- Cross wall low in the welded aluminium hull of a tracked robot, between battery bay and drive bay. It keeps the two hull sides square to the floor.
- Hull sides: inner faces 304 mm apart, 12 mm thick. Floor: 5 mm, flat. Long welds run in both corners between floor and sides.
- Datum: floor top and the bulkhead's rear face. The rear suspension pivots stand on the outside of the hull sides, 52 mm behind and 105 mm up.
- The wheels there tip each side with up to 460 N m (2,900 N upward at 122 mm, 400 N sideways at 257 mm).
- Batteries begin 20 mm ahead, and their clamp posts 7 mm; cables hang 13 mm behind. Cables cross from 210 mm up.
- Cooling air must pass low down, through at least 80 cm². Water on the floor must get past to the drains.
- 24 a year.

The bulkhead has to tie two walls to a floor and still let air and water by. A flat 5 mm plate of 5052-H32 does this: it welds well to the hull and needs only laser cutting.

It is 304 mm wide, to meet both sides, and 110 mm high, which brings its top just above the pivots at 105 mm.

Two windows of 100 × 50 mm leave 96 cm² for air. They leave strips 30 mm high above and below, 37 mm at each side and 30 mm in the middle. The 460 N m acts as a couple between the upper and lower strips, 80 mm apart: 460 / 0.08 = 5.8 kN, which puts about 38 MPa into a strip of 30 × 5 mm. The window corners have a 15 mm radius to keep stress from gathering there.

The lower corners are cut off by 10 mm. They clear the long welds, and what the weld leaves open drains the floor.

The batteries' clamp posts stand only 2 mm ahead of the plate's front face, too near for a weld bead. The plate's foot is therefore welded to the floor from behind only.

The model, in build123d:

```python
"""Rear bulkhead, drawn lying flat: x runs across the hull from its middle, y up from the floor top, z forward from the rear face."""

from build123d import *

CLEAR = {3: 3.4, 4: 4.5, 5: 5.5, 6: 6.6, 8: 9}
HULL_Y = 152
TUB_T = 5
REAR_BULKHEAD_H = 110


def drilled(d, spots, plane=Plane.XY):
    """Through holes square to a plane."""
    with Locations(*[plane.location * Pos(*spot) for spot in spots]):
        Cylinder(d / 2, 4000, mode=Mode.SUBTRACT)


height = REAR_BULKHEAD_H
windows = [((y, 55), (100, 50)) for y in (-65, 65)]
screws = ()

with BuildPart() as plate:
    with BuildSketch() as outline:
        Rectangle(2 * HULL_Y, height, align=(Align.CENTER, Align.MIN))
        chamfer(outline.vertices().group_by(Axis.Y)[0], 10)  # clears the long welds between floor and sides
        for middle, size in windows:
            with Locations(middle):
                RectangleRounded(*size, 15, mode=Mode.SUBTRACT)
    extrude(amount=TUB_T)
    if screws:
        drilled(CLEAR[5], screws)

result = plate.part
```
